- Fixed to a garage wall, it is the second hold of a bicycle hoist and stows the spare rope.
- Rope: 4 mm braid, about 11 m to wind up, by hand, with a steady pull of 49 N.
- Fixing: two 5 mm wood screws into the wall.
- It travels in a box 350 mm long.
- The rope must not be cut or frayed by it.
- One per hoist, 60,000 a year. Made by a stamping works that does no welding.
- The air is damp.

Winding 11 m on a short cleat is tedious, so this one uses most of the box: 296 mm long. A turn then takes about 0.5 m, and the rope is stowed in some 22 turns.

It is one strip of S235, 18 x 4 mm, with both ends bent up by 34 degrees as horns. They stand about 41 mm off the wall, which leaves room for a stack of rope under each. The tips have 4 mm corners.

A turn round a horn pulls with two strands, 98 N. At the very tip, 38 mm up, that bends the root with 3,724 / 46.6 = 80 MPa, well under the yield of 235; the strip's rounded edges leave it a section modulus of 46.6 mm³.

But the turns add up. If all 22 are wound with 49 N, they pull with 2,156 N, on average some 10 mm up, and 21,560 / 46.6 = 463 MPa bends the horns for good. The cleat as drawn does not bear that. The hoist's instructions must have only the first two turns wound taut, which makes at most 7,448 / 46.6 = 160 MPa, and the rest laid on loosely. At a friction of 0.2, two taut turns leave only 4 N of the 49 to the loose ones.

The screws are 150 mm apart, close to the horns that take the pull, and their holes stay about 11 mm clear of the bends.

The strip is pierced and bent in a progressive die, then coated against the damp.

The strip's outer edges have a radius of 1 mm all round, coined in the die ahead of the bends and the coat. The rope turns round them under each horn, and square ones would fray it.

The model, in FreeCAD:

```python
"""Cleat."""

import FreeCAD as App
import Part
from FreeCAD import Vector
from math import cos, isclose, radians, sin

SCREW_HOLE = 5.5
TIP_R = 4
EDGE_R = 1  # for the rope; it takes 0.4 off each end of CLEAT_L
CLEAT_L, CLEAT_H, CLEAT_W, CLEAT_T, HORN_ANGLE, CLEAT_R = 297, 40, 18, 4, 34, 6
CLEAT_SCREWS = 150  # close to the horns, which take the rope's pull


def step(point, length, angle):
    """The point that lies length further on, at angle degrees."""
    return point[0] + length * cos(radians(angle)), point[1] + length * sin(radians(angle))


def both_sides(half):
    """Corners that lie to the right of x = 0, led by their mirror image."""
    return [(-x, y) for x, y in half[::-1]] + half


def near(a, b):
    """Whether two coordinates are the same."""
    return isclose(a, b, abs_tol=0.001)


HORN = (CLEAT_H - CLEAT_T / 2) / sin(radians(HORN_ANGLE))
HORN_ROOT = (CLEAT_L / 2 - HORN * cos(radians(HORN_ANGLE)) - CLEAT_T / 2 * sin(radians(HORN_ANGLE)), CLEAT_T / 2)
HORN_TIP = step(HORN_ROOT, HORN, HORN_ANGLE)
MITRE = CLEAT_T / 2 / cos(radians(HORN_ANGLE / 2))

half_section = [
    step(HORN_ROOT, -MITRE, HORN_ANGLE / 2 + 90),
    step(HORN_TIP, -CLEAT_T / 2, HORN_ANGLE + 90),
    step(HORN_TIP, CLEAT_T / 2, HORN_ANGLE + 90),
    step(HORN_ROOT, MITRE, HORN_ANGLE / 2 + 90),
]

corners = [Vector(x, -CLEAT_W / 2, z) for x, z in both_sides(half_section)]
section = Part.Face(Part.makePolygon(corners + corners[:1]))
cleat = section.extrude(Vector(0, CLEAT_W, 0))

# bends, outside and inside
for z, radius in ((0, CLEAT_R + CLEAT_T), (CLEAT_T, CLEAT_R)):
    bends = [e for e in cleat.Edges if near(e.CenterOfMass.y, 0) and near(e.CenterOfMass.z, z)]
    cleat = cleat.makeFillet(radius, bends)

# horn tips
tips = [e for e in cleat.Edges if near(abs(e.CenterOfMass.x), HORN_TIP[0])]
cleat = cleat.makeFillet(TIP_R, tips)

# long edges; the fillet runs on round the horns and their tips
long_edges = [e for e in cleat.Edges if near(e.CenterOfMass.x, 0)]
cleat = cleat.makeFillet(EDGE_R, long_edges)

# screw holes
for x in (-CLEAT_SCREWS / 2, CLEAT_SCREWS / 2):
    cleat = cleat.cut(Part.makeCylinder(SCREW_HOLE / 2, CLEAT_T, Vector(x, 0, 0)))

result = cleat
Part.show(result)
```
